The head of a vacuum evaporator has a bar magnet and two roller axles that could slide out at the rear. This part keeps them in. Sizes are from the head's middle and its underside.

- Rear face: flat, 83 mm wide. The outer 6.5 mm at each end are the magnet's poles, which must not be bridged magnetically.
- Magnet: 69.7 mm long, 16 high, level with the underside and flush with the rear face; about 2 N.
- Axles: 4 mm holes, 12 mm either side of the middle, 27 up.
- M3 threads, 6 mm deep: 15 mm either side, 42 up.
- A cover overhangs the rear face from 52.5 mm up.
- Water tubes pass 5.8 mm behind the face, 24 mm either side of the middle.
- Yearly quantity 40.
- Ultra-high vacuum, baked at 230 °C.

One flat plate can shut in all three pieces, since magnet and axle holes end at the same face. It covers the head's full 83 mm width and rises 52 mm from the underside, which leaves 0.5 mm below the overhanging cover.

The material matters more than the strength, as the load is only the magnet's 2 N. The plate touches both poles, and a magnetic steel would carry part of the field round the back. 304L stainless steel does not, and it goes into vacuum bare.

The sheet is 1.5 mm thick. With M3 button heads of 1.65 mm it stands 3.15 mm off the face, so it clears the water tubes by more than 2.5 mm. The two 3.4 mm screw holes sit well above the axles, and the sheet is unbroken over axles and magnet.

Outline and holes are laser-cut in one go, then the edges are tumbled.

CAD program (build123d, mm):

```python
"""Back plate. x counts from the head's middle, y from 42 mm above its underside, z rearward from the head's rear face."""

from typing import NamedTuple
from build123d import *

PITCH = {3: 0.5, 4: 0.7, 5: 0.8, 6: 1, 12: 1}
CLEAR = {3: 3.4, 4: 4.5, 5: 5.5, 6: 6.6}
SUNK = 2.24  # a countersunk head, in thread diameters
SIDES = (-1, 1)
SHEET = 1.5
LEAD_IN = 0.5
HEAD_LO = -42
COVER_L = 70
POLE_T = 6.5
HEAD_L = COVER_L + 2 * POLE_T
BACK_TOP = 10
BACK_SCREWS = [(s * 15, 0) for s in SIDES]
UP = (0, 0, 1)
BASE = (Align.CENTER, Align.CENTER, Align.MIN)


class Holes(NamedTuple):
    """Like holes: their mouths and the way in. A tapped hole's depth is that of its thread."""
    name: str
    places: list
    way: tuple
    d: float
    depth: float
    kind: str = "through"  # through or blind; flat, tapped, reamed, bored, chamfered or countersunk

    @property
    def core(self):
        return self.d - PITCH[self.d] if "tapped" in self.kind else self.d

    @property
    def core_depth(self):
        return self.depth + {"blind tapped": 2, "blind flat tapped": 1.5}.get(self.kind, 0) * PITCH.get(self.d, 0)

    @property
    def sink(self):
        if "chamfered" in self.kind:
            return self.d + 2 * LEAD_IN
        return SUNK * next(m for m in CLEAR if CLEAR[m] == self.d) if "countersunk" in self.kind else 0


def level(places, z):
    return [(u, v, z) for u, v in places]


def drill(table):
    for h in table:
        with Locations(*[Plane(origin=p, z_dir=h.way) for p in h.places]):
            Cylinder(h.d / 2, h.depth, align=BASE, mode=Mode.SUBTRACT)
            if h.core_depth > h.depth:
                Cylinder(h.core / 2, h.core_depth, align=BASE, mode=Mode.SUBTRACT)
            if h.kind == "blind":  # the drill's point
                with Locations((0, 0, h.depth)):
                    Cone(h.d / 2, 0, 0.3 * h.d, align=BASE, mode=Mode.SUBTRACT)
            if h.sink:
                Cone(h.sink / 2, h.d / 2, (h.sink - h.d) / 2, align=BASE, mode=Mode.SUBTRACT)


def span(u0, v0, u1, v1, mode=Mode.ADD):
    with Locations(((u0 + u1) / 2, (v0 + v1) / 2)):
        Rectangle(abs(u1 - u0), abs(v1 - v0), mode=mode)


u0 = -HEAD_L / 2
v0 = HEAD_LO
u1 = HEAD_L / 2
v1 = BACK_TOP
thickness = SHEET
table = [Holes("screws", level(BACK_SCREWS, 0), UP, CLEAR[3], SHEET)]

with BuildPart() as part:
    with BuildSketch():
        span(u0, v0, u1, v1)
    extrude(amount=thickness)
    drill(table)

result = part.part
```
